A sealed steel box carries the lamp tower of a disinfection robot and feeds it with cooling air. We need its front wall, 400 a year. Take the middle of its foot, on the base plate, as datum. The box's side walls have their inner faces 92 mm to left and right, and its lid's underside is 275 mm up. The wall carries two fans that blow inward, each 120 mm square with M4 holes on a 105 mm square and a 114 mm air passage; they raise up to 360 Pa. It also keeps the box square when someone pushes the tower sideways with 160 N. Fans are changed from outside.

Two 120 mm fans in 275 mm of height have to stand one above the other. I centre them 69 and 191 mm up, which leaves 2 mm between their frames and 9 mm under the lower one. The openings match the fans' 114 mm passage, so the sheet doesn't throttle them.

The wall is a flat 3 mm steel plate, laser cut, and welded to the side walls, up against the lid. It is 274.7 mm high. The 0.3 mm left at the foot lets the box stand on its sides without rocking. Left open, that slit of 55 mm² would leak about 0.8 L/s at 360 Pa from a box that should be sealed. The side walls bend outward at their feet, and the 8 mm² under each bend would leak another 0.2 L/s in all. So a 5 mm bead of neutral-cure silicone closes the foot from outside and fills both corners, once the box is bolted down and before the fans go on. It stays clear of the lower fan, and has to be cut and laid afresh if the box is ever unbolted.

If the panel took the whole 160 N, the two 35 mm strips beside an opening would carry 80 N each. That bends them with 4.6 Nm in their own plane, about 7 MPa, so the large holes cost nothing that matters.

Eight pressed-in M4 nuts hold the fans, which can then be unscrewed from outside with the box closed.

CAD program (OpenSCAD, mm):

```openscad
// Pedestal panel: the front wall of the box under the lamp tower. Carries the fans, which blow into the box.
// Drawn flat, with y upward from the middle of the panel's own foot, which is 0.3 above the base plate.

$fn = 96;

SHEET = 3;
BAY_Y = 92;
TOP_Z = 346;
TOP_T = 6;
LOAD_Z = TOP_Z + TOP_T;
CLINCH_HOLE = 5.4;  // M4
PEDESTAL_TOP = 635;
PEDESTAL_T = 8;
FAN_Z = [421, 543];
FAN_PITCH = 105;
PEDESTAL_GAP = 0.3;  // closed with a bead of silicone, corners too, once the box is bolted down
PEDESTAL_H = PEDESTAL_TOP - PEDESTAL_T - LOAD_Z;

module fan_holes() {
    circle(r = 57, $fn = 180);
    for (x = [-1, 1], y = [-1, 1])
        translate([x * FAN_PITCH / 2, y * FAN_PITCH / 2])
            circle(d = CLINCH_HOLE);
}

linear_extrude(SHEET)
    difference() {
        translate([-BAY_Y, 0])
            square([2 * BAY_Y, PEDESTAL_H - PEDESTAL_GAP]);
        for (z = FAN_Z)
            translate([0, z - LOAD_Z - PEDESTAL_GAP])
                fan_holes();
    }
```
